- Second-stage wheel in a drum motor's gear train. Datum: the 20 mm shoulder of its own shaft; distances run away from it.
- Shaft seat 17.02 mm across and 20 mm long, between shoulder and circlip, with a 5 × 5 × 16 key sunk 3 mm.
- Driving pinion: 13 teeth, module 1.25, 15° left-hand helix, profile shift +0.3, teeth from 5.2 to 22.2 mm. Centre distance 30.41 mm.
- A bronze thrust washer, 20.2 × 28 mm, runs against the wheel's face at the shoulder.
- The turning drum's wall passes 24.25 mm from the wheel's axis.
- Torque 17 N m, up to 40 N m if the belt jams; both directions, in oil.
- 3,000 a year.

The centre distance leaves 34 teeth, right-hand, with a shift of −0.3. Over the tips the wheel measures 45.7 mm, so it clears the drum's wall by 1.4 mm.

The teeth are 14 mm wide and lie fully within the pinion's. In a jam the tooth force is 40 N m/22 mm = 1,820 N. The seat is 20 mm long, so a 6 mm hub fills the rest and gives the thrust washer its face. The hub is 27 mm across: well under the 40 mm root circle, so the hob runs out, and still 2.4 mm thick at the keyway's corners.

The key then carries 40,000/8.5 = 4,700 N on about 23 mm², or 205 MPa, which the hardened bore takes easily. The bore is 17.00 mm, a light press that keeps the wheel from rocking on its key.

It is turned, broached and hobbed from 16MnCr5, then case-hardened for wear, and ground in the bore.

The model, in CadQuery:

```python
"""Output wheel. z = 0 is the toothed face at the circlip; the hub's end at z = 20 sits against the shaft's shoulder."""

from math import acos, atan, cos, degrees, pi, radians, sin, tan
import cadquery as cq

OUTPUT_KEY = (5, 5, 16, 3)
KEY_PLAY = 0.3
OUTPUT_WHEEL = (34, 1.25, 15, -0.3, 14)
PRESSURE_ANGLE = 20
BACKLASH = 0.08
OUTPUT_BORE = 17
OUTPUT_L = 20
WHEEL_WALL = 5


def polar(r, angle):
    return r * cos(radians(angle)), r * sin(radians(angle))


def pitch_d(gear):
    return gear[0] * gear[1] / cos(radians(gear[2]))


def twist(gear, length):
    return degrees(2 * length * tan(radians(gear[2])) / pitch_d(gear))


def keyway_top(key, bore):
    return bore / 2 - key[3] + key[1] + KEY_PLAY


def flank(gear, addendum, dedendum, thinned):
    """One flank of an involute tooth from root to tip, as (radius, degrees from the tooth's middle)."""
    count, module, helix, shift, _ = gear
    r, angle = pitch_d(gear) / 2, atan(tan(radians(PRESSURE_ANGLE)) / cos(radians(helix)))
    base, root, tip = r * cos(angle), r + module * (shift - dedendum), r + module * (shift + addendum)
    half = (pi / 2 + 2 * shift * tan(radians(PRESSURE_ANGLE))) / count - thinned / (2 * r) + tan(angle) - angle
    radii = [root + (tip - root) * step / 6 for step in range(7)]
    rolls = [acos(min(1, base / radius)) for radius in radii]
    return [(radius, degrees(half - tan(roll) + roll)) for radius, roll in zip(radii, rolls)]


def teeth(gear):
    count, width = gear[0], gear[4]
    side = flank(gear, 1, 1.25, BACKLASH)
    (root, root_angle), (tip, tip_angle) = side[0], side[-1]
    section = cq.Workplane("XY")
    for middle in [360 * n / count for n in range(count)]:
        section = (
            section.spline([polar(r, middle - a) for r, a in side])
            .threePointArc(polar(tip, middle), polar(tip, middle + tip_angle))
            .spline([polar(r, middle + a) for r, a in reversed(side)])
            .threePointArc(
                polar(root, middle + 180 / count),
                polar(root, middle + 360 / count - root_angle),
            )
        )
    return section.close().twistExtrude(width, twist(gear, width))


gear = OUTPUT_WHEEL
key = OUTPUT_KEY
bore = OUTPUT_BORE
length = OUTPUT_L

hub = cq.Workplane("XY").circle(bore / 2 + WHEEL_WALL).extrude(length)
keyway = cq.Workplane("XY").box(keyway_top(key, bore), key[0], length, centered=(False, True, False))

result = (
    teeth(gear)
    .union(hub)
    # hub foot and rim
    .edges(cq.selectors.NearestToPointSelector((0, 0, gear[4])))
    .fillet(1)
    .faces(">Z")
    .edges()
    .chamfer(0.4)
    # bore with its lead-in
    .faces(">Z")
    .workplane()
    .hole(bore)
    .faces(">Z")
    .edges(cq.selectors.RadiusNthSelector(0))
    .chamfer(0.5)
    .cut(keyway)
)
```
